A stair-climbing delivery robot keeps its cargo box level with an electric strut. This part carries the strut's foot across the frame. Datum: the middle of the foot lug's seat, halfway between the side plates.

1. It spans two upright side plates whose inner faces are 334 mm apart. Each has two 6.6 mm holes, 15 above and 15 below the datum, 7.5 mm ahead of the seat.
2. The lug's base is 12 wide and 48 high, with M6 threads 15 above and 15 below the datum. Its pin is 42 mm behind the seat.
3. In a hard landing the strut pushes 2250 N on that pin, forwards and 32 degrees downwards. With the box fully tilted it is 2600 N, 80 degrees downwards.
4. Wheel motors reach up to 27 mm below the datum. The battery starts 46 mm ahead of it.
5. Splashed by rain; 40 a year.

The forward push bends the part most. It is 2250 x cos 32 = 1908 N in the middle of a 334 mm span, or 159 N m if the ends are taken as free to turn.

I use 6061-T6 flat bar, 15 x 50, sawn to length. At mid-span two 6.6 mm bolt holes leave 36.8 mm of the height, so the section modulus is 36.8 x 15² / 6 = 1380 mm³ and the stress is 115 MPa. The downward part adds about 22. The sum, 137, is about half of yield; the steeper push gives about 75.

The 50 mm height backs the whole 48 mm base of the lug and stays above the motors. The 15 mm thickness leaves 4.5 mm of metal on each side of an M6 thread in the end faces. Two threads at each end, 30 mm apart, stop the beam from rolling under a load that acts behind it. The cut length also sets the plates' distance.

CAD program (CadQuery, mm):

```python
"""Strut beam. The origin is the middle of the bar, 7.5 ahead of the datum; y points forward, z up."""

import cadquery as cq

FRAME_HALF = 167
END_THREAD = 15
LUG_SCREW = 15
BEAM_T, BEAM_H = 15, 50
PITCH = {3: 0.5, 4: 0.7, 5: 0.8, 6: 1, 8: 1.25}
TAP_DRILL = {3: 2.5, 4: 3.3, 5: 4.2, 6: 5, 8: 6.8}
CLEAR = {3: 3.4, 4: 4.5, 5: 5.5, 6: 6.6, 8: 9}  # ISO 273 medium
SCREWS = [(0, -LUG_SCREW), (0, LUG_SCREW)]


def tapped(body, face, points, size, depth):
    """A blind thread, drilled three pitches deeper."""
    return (
        body.faces(face)
        .workplane(centerOption="CenterOfBoundBox")
        .pushPoints(points)
        .hole(size, depth)
        .pushPoints(points)
        .hole(TAP_DRILL[size], depth + 3 * PITCH[size])
    )


beam = (
    cq.Workplane("XY")
    .box(2 * FRAME_HALF, BEAM_T, BEAM_H)
    .faces("<Y")
    .workplane(centerOption="CenterOfBoundBox")
    .pushPoints(SCREWS)
    .hole(CLEAR[6])
)
for end in (">X", "<X"):
    beam = tapped(beam, end, SCREWS, 6, END_THREAD)

result = beam
```
